At the eye end of a children's telescope, this piece holds the eyepiece lenses and is what the hand pulls and pushes to focus.

- It fits on the end of the focusing tube, 20 mm outside and 18 mm inside.
- It houses two lenses, 17.7 mm across and together 22 mm long. The tube's contents stand 0.5 mm out of its end and press them toward the eye, so the cap must close that stack without play.
- The eye looks through the middle; 8 mm of opening is enough.
- Pushed fully in, it must land on a sleeve's flat end, 24 mm outside with a 20.4 mm bore.
- Fingers need a hold for a sliding force of up to 8 N. A hard pull may reach 70 N, and 5 N may press down on it.
- 50,000 a year, indoors.

Fingers pull along the axis, so the cap has a 23 mm waist between two flanges, 26 mm at the eye and 25 mm at the front. The front flange also lands on the sleeve's end as the inward stop.

Inside, the lenses rest on a 2 mm floor in an 18 mm bore. Ahead of it is a 20.2 mm seat for the tube, 17 mm long. The lenses stand 1 mm proud of the step between the two bores, so the stack closes before the tube can bottom. The cap is glued in that position; about 15 mm of lap carries 70 N at under 0.1 MPa.

The floor has an 8 mm hole, with a shallow dish 18 mm wide toward the eye. It is a black ABS moulding, 40 mm long. One core forms the bore, and two slides form the waist, which could not leave a straight-pull cavity.

The model, in FreeCAD:

```python
"""Eye cap. It holds the two eyepiece lenses, and is glued on when its floor has closed the stack."""

import FreeCAD as App
import Part
from FreeCAD import Vector
from math import radians, tan

SEAT_DRAFT = 0.6
WALL = 2
GLUE = 0.2  # play of a glued seat at its tight end
DRAW_D = 20
DRAW_WALL = 1
CAP_L, CAP_WAIST_D, CAP_REAR_D, CAP_FRONT_D, CAP_FLANGE = 40, 23, 26, 25, 3
EYE_HOLE, EYE_DISH_D, CAP_SEAT = 8, 18, 17


def lean(length, angle=SEAT_DRAFT):
    """How far a drafted face moves over this length."""
    return length * tan(radians(angle))


seat, cell, step = (DRAW_D + GLUE) / 2, DRAW_D / 2 - DRAW_WALL, CAP_L - CAP_SEAT
section = [
    (EYE_DISH_D / 2, 0), (CAP_REAR_D / 2, 0), (CAP_REAR_D / 2, CAP_FLANGE), (CAP_WAIST_D / 2, CAP_FLANGE + 1),
    (CAP_WAIST_D / 2, CAP_L - CAP_FLANGE - 1), (CAP_FRONT_D / 2, CAP_L - CAP_FLANGE), (CAP_FRONT_D / 2, CAP_L),
    (seat + lean(CAP_SEAT), CAP_L), (seat, step), (cell + lean(step - WALL), step), (cell, WALL),
    (EYE_HOLE / 2, WALL), (EYE_HOLE / 2, WALL / 2),
]
outline = Part.makePolygon([Vector(x, 0, z) for x, z in section + section[:1]])
cap = Part.Face(outline).revolve(Vector(0, 0, 0), Vector(0, 0, 1), 360)

# the flanges' inner rims, then the rear rim
circles = [e for e in cap.Edges if isinstance(e.Curve, Part.Circle)]
cap = cap.makeFillet(1, [
    e for e in circles
    if min(abs(e.Curve.Center.z - z) for z in (CAP_FLANGE, CAP_L - CAP_FLANGE)) < 0.01
])
circles = [e for e in cap.Edges if isinstance(e.Curve, Part.Circle)]
cap = cap.makeFillet(0.8, [
    e for e in circles
    if abs(e.Curve.Center.z) < 0.01 and abs(e.Curve.Radius - CAP_REAR_D / 2) < 0.01
])

result = cap
Part.show(result)
```
